Two half shells of a robot's body meet in an upright seam on its left side. A trim piece must hide the seam's middle stretch and the two screws that hold the shells there.

- Datum: the robot's axis at the floor, y forward. The seam lies at y = 0.
- The shells' surface is round in plan. Its radius is 206 mm at z = 578 and grows above and below along an upright arc of 2,220 mm radius.
- Screw heads, 9 mm across, lie just under the surface at y = ±12, z = 788.
- Cover the seam from at least z = 450 to z = 805.
- Dealers remove it to open the body, without marking the painted shells.
- Trolleys and bags brush past it.
- 2,000 are needed a year.

No screw may show and the piece must come off cleanly, so it is held by thin peelable tape and needs no features on its back. That leaves a plain curved strip, injection moulded in grey ABS and left unpainted, so scuffs don't show a second colour.

It is 48 mm wide, which puts both screw heads well inside its edges. It runs from z = 425 to 832, with sloping ends and rounded corners.

The body is curved both ways, and a flat or simply rolled strip would rest on its ends and stand some 8 mm off the waist between them. The back therefore follows the shells' radius all the way up, with 0.1 mm left for the tape. The face stands 2 mm proud of the shells. Thin as it is, the strip has drafted edges, so it leaves the mould sideways.

The part in build123d (millimetres):

```python
"""Left strip."""

import math
from build123d import *

DRAFT = 1.5
WAIST_R, WAIST_Z, FLANK_R = 206, 578, 2220
STRIP, STRIP_THICK = [(-24, 425), (24, 448), (24, 832), (-24, 809)], 2  # y, height


def tan(degrees):
    return math.tan(math.radians(degrees))


def body_radius(z):
    return WAIST_R + FLANK_R - math.sqrt(FLANK_R**2 - (z - WAIST_Z) ** 2)


def outline(points, radius=0, grow=0):
    """A polygon, grown all round, with rounded corners."""
    turn = sum(a[0] * b[1] - a[1] * b[0] for a, b in zip(points, [*points[1:], points[0]]))
    with BuildSketch() as sketch:
        Polygon(*(points if turn > 0 else points[::-1]), align=None)
        if grow:
            offset(amount=grow, kind=Kind.INTERSECTION)
        if radius:
            fillet(sketch.vertices(), radius + grow)
    return sketch.sketch


def drafted(shape, plane, depth, grow=0, angle=DRAFT):
    """A prism of the sketch shape(grow) that narrows by its draft on the way from the plane."""
    with BuildPart() as part:
        loft([plane * shape(grow), plane.offset(depth) * shape(grow - abs(depth) * tan(angle))], ruled=True)
    return part.part


def make_right_strip():
    with BuildPart() as part:
        for z in range(STRIP[0][1] - 5, STRIP[2][1] + 20, 20):
            with BuildSketch(Plane.XY.offset(z)):
                with BuildLine():
                    back, face = [CenterArc((0, 0), body_radius(z) + d, -10, 20) for d in (0.1, STRIP_THICK)]
                    Line(back @ 0, face @ 0)
                    Line(back @ 1, face @ 1)
                make_face()
        loft(ruled=True)
        add(drafted(lambda grow: outline(STRIP, 6, grow), Plane.YZ.offset(200), 30), mode=Mode.INTERSECT)
    return part.part


with BuildPart() as part:
    mirror(make_right_strip(), about=Plane.YZ)

result = part.part
```
